- Tapered front of an inflatable pontoon on a small uncrewed catamaran. It holds air and meets the waves first.
- Datum: centre of the large end, axis pointing forward.
- Large end: butts against a 426 mm fabric tube. A 50 mm tape covers the joint, half on each side.
- Small end: a moulded cap slides over it. The cap's rim is 205 mm inside, lies 965 mm from the datum and needs at least 30 mm of lap.
- Two boat valves with 24 mm bodies and bonded flanges of 84 and 64 mm sit in one line, within 350 mm of the datum.
- Pressure is limited to 0.21 bar.
- Salt water, sun and rubbing on quays.
- 40 a year; no moulds.

Air at 0.21 bar on a 213 mm radius pulls the cloth with 0.021 x 213 = 4.5 N per mm of seam. Polyurethane-coated nylon, 1.5 mm thick, takes that and can be heat welded to its neighbours.

A straight taper unrolls into a flat sector of about 41°, so one panel is cut from the roll and closed along a single seam. A curved bow would need several gores or a mould.

The cone is 1,005 mm long and so runs 40 mm under the cap. There it has narrowed to 196 mm. The valve holes lie 190 and 290 mm from the large end. That leaves about 27 mm between the two flanges and keeps both clear of the joint's tape. The seam runs opposite the valves, so no flange has to bond across it.

The model, in FreeCAD:

```python
"""Bow cone. Cut flat and closed along a seam opposite the valves."""

import FreeCAD as App
import Part
from FreeCAD import Vector

TUBE_R, FABRIC = 213, 1.5
BOW_CONE = 1075
BOW_TIP_R = 90
CAP_L = 110
CAP_LAP = 40
BOW_VALVES = (190, 290)
VALVE_HOLE = 24

BOW_TAPER = (TUBE_R - BOW_TIP_R) / BOW_CONE
CONE_L = BOW_CONE - CAP_L + CAP_LAP


def cone_r(along):
    return TUBE_R - BOW_TAPER * along


cone = Part.makeCone(cone_r(0), cone_r(CONE_L), CONE_L)
cone = cone.cut(Part.makeCone(cone_r(0) - FABRIC, cone_r(CONE_L) - FABRIC, CONE_L))

outward = Vector(1, 0, BOW_TAPER).normalize()
for along in BOW_VALVES:
    base = Vector(cone_r(along), 0, along) - outward * 5
    cone = cone.cut(Part.makeCylinder(VALVE_HOLE / 2, 10, base, outward))

result = cone
Part.show(result)
```
